A robot's base needs a fixed guard that leads sixteen cables and hoses, lying within a 51 mm circle, up through the turning gears of its first axis and keeps the gears' grease away from them. Heights count from the underside of the base's 20 mm deck, which has a 62 mm bore and four M5 threads on an 80 mm circle; screw heads round these leave a 109 mm circle free below. Gears with a 63 mm bore turn between heights 59 and 132, a lip seal for a 60 mm shaft runs at 134 to 135 with up to 265 deg/s, and a rubber bush begins at 140.5; we need 500 a year.

The guard stands still while gears and seal turn round it, so it is one tube with a flange, turned from thick C45 tube. Steel takes a ground track for the lip.

The outside is 60 mm, as the seal asks, which leaves 1.5 mm to the turning gears. A 54 mm bore passes the 51 mm bundle and keeps a 3 mm wall. The bore's ends are chamfered 1.5 and 1 mm so that cables don't chafe.

A 61.98 mm pilot centres the tube in the deck. An O-ring groove in it, 2.7 mm wide, stops grease running down, and 2.4 mm of wall remains under the groove. The 96 mm flange is 6 mm thick and takes the four screws from below, 6.5 mm clear of the neighbouring heads.

The top ends at 139 mm, 1.5 mm under the bush. Its last 2.5 mm taper to 57.6 mm, so that the lip climbs on without folding.

CAD program (build123d, mm):

```python
"""Cable tube. z = 0 lies 180 mm below the deck's underside, from which the brief counts its heights."""

import math
from collections import namedtuple
from build123d import *

SLIP = 0.02  # a pilot or shaft is this much under its bore
GLAND = 1.6
GROOVE = 2.7
RAMP = (1.2, 2.5)  # rise and length of the cone on which a seal's lip climbs its track
DRILL_POINT, REAMER_ROOM = 140, 0.6
CLEARANCE = {3: 3.4, 4: 4.5, 5: 5.5, 6: 6.6, 8: 9, 10: 11, 16: 18}
SUNK_HEAD = 2.24  # a countersunk head, in diameters
ORIGIN = (0, 0)


def top(z, *points):
    return [Plane((x, y, z), (1, 0, 0), (0, 0, 1)) for x, y in points or [ORIGIN]]


def bottom(z, *points):
    return [Plane((x, y, z), (1, 0, 0), (0, 0, -1)) for x, y in points or [ORIGIN]]


def polar(radius, angle, centre=ORIGIN):
    return centre[0] + radius * math.cos(math.radians(angle)), centre[1] + radius * math.sin(math.radians(angle))


def bolt_circle(diameter, count, start=0, centre=ORIGIN):
    return [polar(diameter / 2, start + k * 360 / count, centre) for k in range(count)]


def outline(corners):
    """A polygon; a corner (u, v, r) is rounded."""
    points, ends, edges = [Vector(*c[:2]) for c in corners], [], []
    for k, corner in enumerate(corners):
        p, radius = points[k], corner[2] if len(corner) > 2 else 0
        a, b = (points[k - 1] - p).normalized(), (points[(k + 1) % len(points)] - p).normalized()
        half = math.radians(a.get_angle(b)) / 2
        back = radius / math.tan(half)
        ends.append((p + a * back, p + (a + b).normalized() * (radius / math.sin(half) - radius) if radius else None, p + b * back))
    for (start, middle, end), (following, _, _) in zip(ends, ends[1:] + ends[:1]):
        if middle is not None:
            edges.append(Edge.make_three_point_arc(start, middle, end))
        if (following - end).length > 1e-6:
            edges.append(Edge.make_line(end, following))
    face = Face(Wire(edges))
    return face if face.normal_at().Z > 0 else -face


def rect(u0, u1, v0, v1, radius=0):
    return outline([(u0, v0, radius), (u1, v0, radius), (u1, v1, radius), (u0, v1, radius)])


def square(size, radius=0, centre=ORIGIN):
    return rect(centre[0] - size / 2, centre[0] + size / 2, centre[1] - size / 2, centre[1] + size / 2, radius)


def chamfered(profile):
    """The (r, z) points of a turned profile that is given as (diameter, z) or (diameter, z, chamfer)."""
    points, out = [Vector(p[0] / 2, p[1]) for p in profile], []
    for k, p in enumerate(points):
        size = profile[k][2] if len(profile[k]) > 2 else 0
        sides = (points[k - 1], points[(k + 1) % len(points)]) if size else ()
        out += [p + (q - p).normalized() * size for q in sides] or [p]
    return [(round(p.X, 4), round(p.Y, 4)) for p in out]


def revolve_about(places, corners, mode=Mode.ADD):
    """corners are (radius, height) or (radius, height, rounding) about the z of the place."""
    place = places[0]
    return revolve(Plane(place.origin, place.x_dir, -place.y_dir) * outline(corners), Axis(place.origin, place.z_dir), mode=mode)


def turn(profile, mode=Mode.ADD):
    return revolve_about(top(0), chamfered(profile), mode)


def ramp(track, end, way, rise=RAMP[0], length=RAMP[1]):
    """The lead-in of a seal's track, which runs that way from its end."""
    return [(track - 2 * rise, end), (track, end + way * length)]


def ring(bore, outside, z0, z1, chamfer=0.3):
    return [(bore, z0, chamfer), (outside, z0, chamfer), (outside, z1, chamfer), (bore, z1, chamfer)]


Cut = namedtuple("Cut", "kind name at d depth cored lead_in pitch through sketch", defaults=(0, 0, 0, False, None))


def drilled(name, at, diameter, depth):
    return Cut("drill", name, at, diameter, depth)


def tap_drill(cut):
    steps = 20 if cut.d - cut.pitch <= 13 else 4
    return round((cut.d - cut.pitch) * steps) / steps


def cutter_shape(cut):
    """What one feature takes away, about z = 0."""
    if cut.kind == "profile":
        return Solid.extrude((square(200) - cut.sketch).face(), (0, 0, -cut.depth))
    if cut.sketch:
        return Solid.extrude(cut.sketch, (0, 0, -cut.depth))
    r, depth = cut.d / 2, cut.depth
    point = lambda radius, z: [(radius, -z), (0, -z - radius / math.tan(math.radians(DRILL_POINT / 2)))]
    if cut.kind == "drill":
        wall = [(r, 0), *point(r, depth)]
    elif cut.kind == "ream":
        wall = [(r, 0), (r, -depth), (r - 0.1, -depth), *point(r - 0.1, depth + REAMER_ROOM)]
    elif cut.kind == "countersink":
        head, shank = SUNK_HEAD * r + 0.05, CLEARANCE[cut.d] / 2
        wall = [(head, 0), (shank, shank - head), *point(shank, depth)]
    elif cut.kind == "tap" and not cut.through:
        wall = [(r, 0), (r, -depth), (tap_drill(cut) / 2, -depth), *point(tap_drill(cut) / 2, depth + 2 * cut.pitch)]
    else:
        wall = [(r + cut.lead_in, 0), *([(r, -cut.lead_in)] if cut.lead_in else []), (r, -depth), (0, -depth)]
    return Solid.revolve(Plane.XZ * outline([(0, 0), *wall]), 360, Axis.Z)


def machine(cuts):
    if cuts:
        add([place * shape for cut in cuts for shape in [cutter_shape(cut)] for place in cut.at], mode=Mode.SUBTRACT)


DECK = (180, 200)  # underside and top of the base's deck
TUBE_D, TUBE_BORE, TUBE_PILOT, TUBE_TOP = 60, 54, 62, 319  # cable tube
TUBE_SCREWS, TUBE_FLANGE, TUBE_O_RING = bolt_circle(80, 4, 45), 6, 188


def groove(bore, middle):
    """For an O-ring that seals in that bore: root diameter, and both flanks."""
    return bore - 2 * GLAND, middle - GROOVE / 2, middle + GROOVE / 2


CABLE_TUBE = [(TUBE_BORE, DECK[0] - TUBE_FLANGE, 1.5), (96, DECK[0] - TUBE_FLANGE, 0.5), (96, DECK[0], 0.5), (TUBE_PILOT - SLIP, DECK[0]), (TUBE_PILOT - SLIP, DECK[1] - 2, 0.5), (TUBE_D, DECK[1] - 2), *ramp(TUBE_D, TUBE_TOP, -1)[::-1], (TUBE_BORE, TUBE_TOP, 1)]


def cable_tube_cuts():
    return [drilled("screw holes", bottom(DECK[0] - TUBE_FLANGE, *TUBE_SCREWS), CLEARANCE[5], TUBE_FLANGE + 1)]


profile = CABLE_TUBE
cuts = cable_tube_cuts()
o_ring = (TUBE_PILOT, TUBE_O_RING)

with BuildPart() as part:
    turn(profile)
    if o_ring:
        root, low, high = groove(*o_ring)
        turn(ring(root, o_ring[0], low, high, 0), Mode.SUBTRACT)
    machine(cuts)

result = part.part
```
